- Leads a robot arm's cable across the gap between two walls at the shoulder, past a link that swings there.
- Datum: the left wall's face, on the tube's axis. The right wall's face is 35 mm away.
- Left wall: an 18 mm hole, open behind after 9 mm. Right wall: an 18.8 mm hole, 10 mm deep. The right wall is aligned at assembly and may end up 0.4 mm off in any direction.
- The tube is put into the left wall first; then the right wall is closed over it.
- The swinging link comes within 13 mm of the axis.
- Through it pass a 5 mm cable and, at assembly, its plug, 12.1 mm across corners. The cable shifts a little as the arm moves and must not chafe.
- 20 a year.

The cable rubs on this part for years, so I want a smooth plastic that needs no lubricant and holds its size. Acetal rod does, turned in two set-ups.

A 15 mm bore lets the 12.1 mm plug through easily. The middle is 20 mm across, which keeps it 3 mm from the swinging link.

Both ends are turned down to 17.9 mm. The left one fits its 18 mm hole closely. The right one has 0.45 mm a side in the 18.8 mm hole, just enough for a wall that sits 0.4 mm off.

The thick middle is 34.6 mm long in the 35 mm gap, so its shoulders hold the tube between the walls with 0.4 mm of play. No screw or glue is needed. The ends reach 9.2 and 8.2 mm past the shoulders, with chamfers to find their holes.

A sharp edge at either end of the bore would chafe the cable as it shifts, so both edges are rounded to a 0.5 mm radius. The end faces are 1.1 mm wide, so 0.6 mm of each stays flat.

CAD program (build123d, mm):

```python
"""Crossing tube. Its shoulders lie between the two walls. The tube's axis is z; the left wall's face is at z = 23, the right wall's at z = 58."""

from types import SimpleNamespace as Sizes
from build123d import *

CHEEK_IN = 24
LINK_GAP = 1
BARREL_FACE = CHEEK_IN - LINK_GAP
LARGE = Sizes(side=40, pcd=46, m=4, flange=5, pilot=30, shaft=8, nose=25, bore=0, stator=45, brake=22, encoder=18,  # servo
              od=80, body=16, out=64, length=30, fixed_pcd=68, out_pcd=52, fixed_pilot=48, out_pilot=36, hollow=(25, 19),  # reducer
              teeth=(36, 60), plate=6, slots=31, sleeve=(18, 15), barb=0.3, outlet=(27.5, -9.5))
SUPPORT = (58, 78)


def outline(points, r=0):
    with BuildSketch() as s:
        Polygon(*points, align=None)
        if r:
            fillet(s.vertices(), r)
    return s.sketch


def lathe(profile, plane=Plane.XY, mode=Mode.ADD):
    """Revolves (diameter, height) points about the plane's normal."""
    section = Plane(plane.origin, plane.x_dir, -plane.y_dir) * outline([(d / 2, z) for d, z in profile])
    return revolve(section, Axis(plane.origin, plane.z_dir), mode=mode)


def steps(*rows):
    """Profile points of a stepped shaft from (diameter, from, to) rows."""
    return [point for d, a, b in rows for point in ((d, a), (d, b))]


d, bore = LARGE.sleeve
left, right, end = BARREL_FACE + 0.2, SUPPORT[0] - 0.2, SUPPORT[0] + 8
with BuildPart() as p:
    lathe([(d - 0.8, 14), *steps((d - 0.1, 14.5, left), (d + 2, left, right), (d - 0.1, right, end - 0.5)), (d - 0.8, end), *steps((bore, end, 14))])
    fillet(p.edges().filter_by(GeomType.CIRCLE).group_by(SortBy.RADIUS)[0], 0.5)  # both mouths of the bore, where the cable shifts

result = p.part
```
